This shaft joins a gearbox to a drive wheel on a small indoor vehicle. Measure from the gearbox's inboard face.

- 0 to 72 mm: the gearbox's hollow shaft, 17 mm bore, with a keyway for a 5 x 5 x 40 key centred at 36. It must slide on and carries no weight.
- 76.5 to 90.5 and 117 to 131: two 6204 bearings (20 x 47 x 14), which carry the wheel.
- 131 to 161: the aluminium wheel hub, 20 mm bore, keyed 6 x 6 x 22 at its middle. It seats against the outer bearing's inner ring and must come off on site with one screw.
- 172: the middle of the tyre, 150 mm in diameter.

The tyre bears 510 N, plus 300 N sideways at the floor when turning. Peak torque is 33 N m, reversing. We need 48 a year.

Bending and fits decide this part. I turn it from C45, mill the keyways and grind all four seats in one holding, so that bearings, gearbox and wheel run true together.

The bearing seats are 20.01 mm for a light press. The gearbox and hub seats are 0.03 under size, so both slide. A 26 mm shoulder fills the space between the bearings, and the wheel's clamping force ends on it.

Bending stress is highest at the start of the wheel keyway, 37 mm from the tyre's middle: 510 x 37 + 300 x 75 = 41 N m. With the 3.5 mm deep keyway the section modulus is about 640 mm³, so 65 MPa, or about 76 together with the peak torque, modest for C45 even with the notch. At 33 N m the wheel key presses on the hub with about 80 MPa.

The axle is 160 mm long and ends 1 mm inside the hub's face. A washer under an M8 screw, in a thread 19 deep, therefore clamps the hub and not the shaft.

CAD program (FreeCAD, mm):

```python
"""Axle. z runs outward from the vehicle's middle; the gearbox's inboard face, from which the brief measures, lies at z = 14."""

from math import radians, tan
import FreeCAD as App
import Part
from FreeCAD import Vector

PITCH = {3: 0.5, 4: 0.7, 5: 0.8, 6: 1, 8: 1.25, 10: 1.5, 12: 1.5, 22: 1}
ARM_W = 44
ARM_X = 120
THREAD_DEPTH = 19  # M8 in the axle's outer end
BEARING_BORE = 20
BEARING_W = 14
BEARING_PRESS = 0.01
HOUSING_L = 62
HOUSING_FLANGE = 12
HOUSING_LIP = 3
HOUSING_X = ARM_X - ARM_W / 2 - HOUSING_FLANGE
REDUCER_W = 72
REDUCER_SPIGOT = 4
REDUCER_X = HOUSING_X - REDUCER_W / 2
INNER_BEARING_X = HOUSING_X + REDUCER_SPIGOT + 0.5
OUTER_BEARING_X = HOUSING_X + HOUSING_L - HOUSING_LIP - BEARING_W
HUB_X = OUTER_BEARING_X + BEARING_W
HUB_L = 30
AXLE_START, AXLE_END, DRIVE_D, SHOULDER_D, SLIP = 14, HUB_X + HUB_L - 1, 17, 26, 0.03
DRIVE_END = HOUSING_X + 3
DRIVE_KEY, WHEEL_KEY = (5, 40, 3, REDUCER_X), (6, 22, 3.5, HUB_X + HUB_L / 2)  # DIN 6885: size, length, depth in the shaft, place
CORE_D = 6.8


def turned(corners):
    """A solid of revolution about z from corners (radius, z)."""
    points = [Vector(r, 0, z) for r, z in corners]
    face = Part.Face(Part.makePolygon(points + points[:1]))
    return face.revolve(Vector(0, 0, 0), Vector(0, 0, 1), 360)


def slot(length, width):
    """A face with round ends in the YZ plane, long in z, centred on the origin."""
    r, h = width / 2, length / 2 - width / 2
    a, b, c, d = Vector(0, r, -h), Vector(0, r, h), Vector(0, -r, h), Vector(0, -r, -h)
    return Part.Face(Part.Wire([
        Part.LineSegment(a, b).toShape(),
        Part.Arc(b, Vector(0, 0, length / 2), c).toShape(),
        Part.LineSegment(c, d).toShape(),
        Part.Arc(d, Vector(0, 0, -length / 2), a).toShape(),
    ]))


def tapped_hole(d, depth):
    """A blind thread down from z = 0, with the tap drill's run-on and point."""
    core = CORE_D / 2 if d == 8 else (d - PITCH[d]) / 2
    floor = depth + 3 * PITCH[d]
    return turned([(0, 0), (d / 2, 0), (d / 2, -depth), (core, -depth), (core, -floor), (0, -floor - core * tan(radians(31)))])


def axle_profile():
    """(radius, distance from the vehicle's middle): reducer seat, bearing seat, shoulder, bearing seat, wheel seat."""
    drive, seat, wheel = (DRIVE_D - SLIP) / 2, (BEARING_BORE + BEARING_PRESS) / 2, (BEARING_BORE - SLIP) / 2
    shoulder = INNER_BEARING_X + BEARING_W
    return [(0, AXLE_START), (drive - 1, AXLE_START), (drive, AXLE_START + 1), (drive, DRIVE_END), (seat - 0.5, DRIVE_END), (seat, DRIVE_END + 0.5), (seat, shoulder), (SHOULDER_D / 2, shoulder),
            (SHOULDER_D / 2, OUTER_BEARING_X), (seat, OUTER_BEARING_X), (seat, HUB_X - 0.5), (wheel, HUB_X - 0.5), (wheel, AXLE_END - 1), (wheel - 1, AXLE_END), (0, AXLE_END)]


axle = turned(axle_profile())
for (size, length, depth, place), diameter in ((DRIVE_KEY, DRIVE_D), (WHEEL_KEY, BEARING_BORE)):
    keyway = slot(length, size).extrude(Vector(size, 0, 0))
    axle = axle.cut(keyway.translated(Vector(diameter / 2 - depth, 0, place)))
axle = axle.cut(tapped_hole(8, THREAD_DEPTH).translated(Vector(0, 0, AXLE_END)))

result = axle
Part.show(result)
```
